Two steel box posts stand side by side and guide a lift carriage. Their open tops need closing and tying together.

Taken from the point midway between the posts, on their centreline:
- Each post is 100 × 100 mm with 10 mm corners, centred 252 mm to either side.
- Machined rail pads lie on the posts' front faces and run up past the top, so nothing may stand forward of those faces.
- Between the posts, the carriage's cables and a pinion hood pass through this height. They reach 14 mm behind the posts' front faces.
- A cover sheet lies against the posts' rear faces.
- The rack drive pushes the post tops apart with up to 2 kN, along a line 28 mm in front of the posts' front faces.
- It joins permanently to the posts. Dry hall; 60 a year.

One plate does both jobs: it closes two posts and ties them. It is laser-cut from 8 mm S235 and welded on.

The outline is 604 × 100 mm with 10 mm corners, so it follows the posts' outer faces and stays clear of the rail pads and the back sheet. The welds along the front and rear faces are ground flush before pads and sheet go on, as their beads would hold both off the posts. Between the posts the front edge is cut back by 30 mm. The cables and hood come 14 mm behind the front faces, which leaves 16 mm of clearance.

The bridge that remains is 70 × 8 mm. A 2 kN pull gives 3.6 MPa in tension. The pull acts 78 mm in front of the posts' centreline and the bridge lies 15 mm behind it, a lever of 93 mm. Even if the posts themselves resisted none of that twist, bending would add only about 28 MPa. The total stays near 32 MPa, against a yield of 235 MPa, so the cut-back costs nothing that matters.

The model, in build123d:

```python
"""Column cap."""

from build123d import *

GAUGE = 252  # from the middle to each post's centre
COLUMN = (100, 100, 5, 10)
COLUMN_CAP = 8
COLUMN_SIDE = GAUGE + 50


def sketch(plane, outline, voids=()):
    """Corners are (u, v), or (u, v, radius)."""
    with BuildSketch(plane) as s:
        for corners, mode in [(outline, Mode.ADD)] + [(v, Mode.SUBTRACT) for v in voids]:
            with BuildSketch(mode=mode) as loop:
                Polygon(*[c[:2] for c in corners], align=None)
                for u, v, r in (c for c in corners if len(c) > 2 and c[2]):
                    fillet(loop.vertices().sort_by_distance((u, v, 0))[0], r)
    return s.sketch


def prism(axis, lo, hi, outline, voids=(), mode=Mode.ADD):
    """Extrudes along an axis an outline that is drawn on the other two: (y, z), (x, z) or (x, y)."""
    plane = {"x": Plane.YZ.offset(lo), "y": Plane.XZ.offset(-hi), "z": Plane.XY.offset(lo)}[axis]
    extrude(sketch(plane, outline, voids), amount=hi - lo, dir=plane.z_dir, mode=mode)


a, b, r, notch = COLUMN_SIDE, GAUGE - COLUMN[0] / 2, COLUMN[3], -20
with BuildPart() as p:
    prism("z", 0, COLUMN_CAP, [(-a, -50, r), (-b, -50, r), (-b, notch, r), (b, notch, r), (b, -50, r), (a, -50, r), (a, 50, r), (-a, 50, r)])

result = p.part
```
